Oil and swarf fall through the opening round a robot's safety scanner, and electronics lie below. This part must catch them and lead them forward. Coordinates are x from the centre line, y forward from the robot's centre, z from the ground.

The opening in the top cover is 106 mm wide and runs from y 437 to the front; the cover's underside is at z 186.5. The front wall's inner face is at y 571 or beyond, and drains lie below it. The scanner's base, 102 × 100 mm, stands at z 150 from y 470 to 570. Four M5 screws at x ±35, y 485 and 515 pull it down onto a bracket, with this part clamped between. Its 5 mm lead leaves rearward on the centre line at z 172, and its plug is already fitted. Production is 500 a year.

A tray open at the front catches both and leads the oil forward: three walls catch what falls, and the floor ends just short of the front wall, above the drains. The floor is level, because the scanner stands on it, so swarf isn't led forward but stays where it falls. That part of the brief is missed, and the service plan must have the swarf vacuumed out through the 33 mm of opening behind the scanner. Folded sheet would need sealed corners, so I mould it in ABS with 2.2 mm walls and rounded corners.

At the rim it is 122 mm wide inside and starts at y 428. It therefore reaches 8 mm past the opening on each side and 9 mm behind. The rim stands at z 185.5, 1 mm under the cover.

The lead needs a way out with its plug on, so the back wall has a notch open to the rim, 18 mm deep. It narrows from 8 to 6 mm, and its bottom stays 17.5 mm above the tray's floor.

Notch and open front are both formed where the mould halves shut on each other, without slides. For that the walls lean 3.5° and the front edge about 4.5°, so the steel faces close without rubbing. Four 5.5 mm holes pass the scanner's screws.

CAD program (build123d, mm):

```python
"""Scanner tray, drawn rim down: z 0 is the rim, 185.5 above the ground, and z grows toward the ground. y is the robot's."""

from build123d import *

SIDES = (1, -1)


def corners_of(dx, dy, at=(0, 0)):
    return [(at[0] + s * dx / 2, at[1] + t * dy / 2) for s in SIDES for t in SIDES]


CLEAR = {3: 3.4, 4: 4.5, 5: 5.5, 6: 6.6, 8: 9, 10: 11}
WALL = 2.2
SCANNER_SCREWS = corners_of(70, 30, (0, 500))
TUB_W, TUB_L, TUB_H, TUB_EDGE_Y, TUB_RAKE, TUB_NOTCH = 122, 142, 35.5, 570, 3, (6, 18)  # the scanner's tray
TUB_DRAFT = 3.5  # the mould's halves shut on each other along its walls


def holes(points, d, plane=Plane.XY, reach=400):
    """Through holes square to a plane."""
    with Locations(plane), Locations(*points):
        Cylinder(d / 2, reach, mode=Mode.SUBTRACT)


def slab(length, width, z0, z1, radius=0, at=(0, 0), mode=Mode.ADD, taper=0):
    with BuildSketch(Plane.XY.offset(z0), mode=Mode.PRIVATE) as outline:
        with Locations(at):
            RectangleRounded(length, width, radius) if radius else Rectangle(length, width)
    extrude(outline.sketch, amount=z1 - z0, taper=taper, mode=mode)


def profile(points, radius=0, plane=Plane.XY):
    """A sketch through corner points, anticlockwise, with its corners rounded."""
    with BuildSketch(plane, mode=Mode.PRIVATE) as outline:
        Polygon(*points, align=None)
        if radius:
            fillet(outline.vertices(), radius)
    return outline.sketch


def symmetric(half):
    return half + [(-x, y) for x, y in reversed(half)]


def tub_body(wall):
    """The room in the scanner's tray, which lies rim down; grown by a wall, its outside."""
    with BuildPart(mode=Mode.PRIVATE) as body:
        slab(TUB_W + 2 * wall, 2 * (TUB_L + wall), 0, TUB_H + wall, 8 + wall, at=(0, TUB_EDGE_Y), taper=TUB_DRAFT)
        fillet(body.edges().group_by(Axis.Z)[-1], 2 + wall)
    return body.part


def tub_openings():
    """All that lies beyond the tray's open edge, and the notch for the scanner's lead."""
    top, (width, depth) = TUB_H + WALL, TUB_NOTCH
    with BuildPart(mode=Mode.PRIVATE) as openings:
        beyond = [(TUB_EDGE_Y - TUB_RAKE, 0), (TUB_EDGE_Y + 2 * TUB_L, 0), (TUB_EDGE_Y + 2 * TUB_L, top), (TUB_EDGE_Y, top)]
        extrude(profile(beyond, plane=Plane.YZ), amount=TUB_W, both=True)
        extrude(profile(symmetric([(width / 2 + 2, -depth), (width / 2, depth)]), 2, Plane.XZ.offset(TUB_L - TUB_EDGE_Y)), amount=2 * WALL, both=True)
    return openings.part


with BuildPart() as tray:
    add(tub_body(WALL))
    add(tub_body(0), mode=Mode.SUBTRACT)
    add(tub_openings(), mode=Mode.SUBTRACT)
    holes(SCANNER_SCREWS, CLEAR[5])

result = tray.part
```
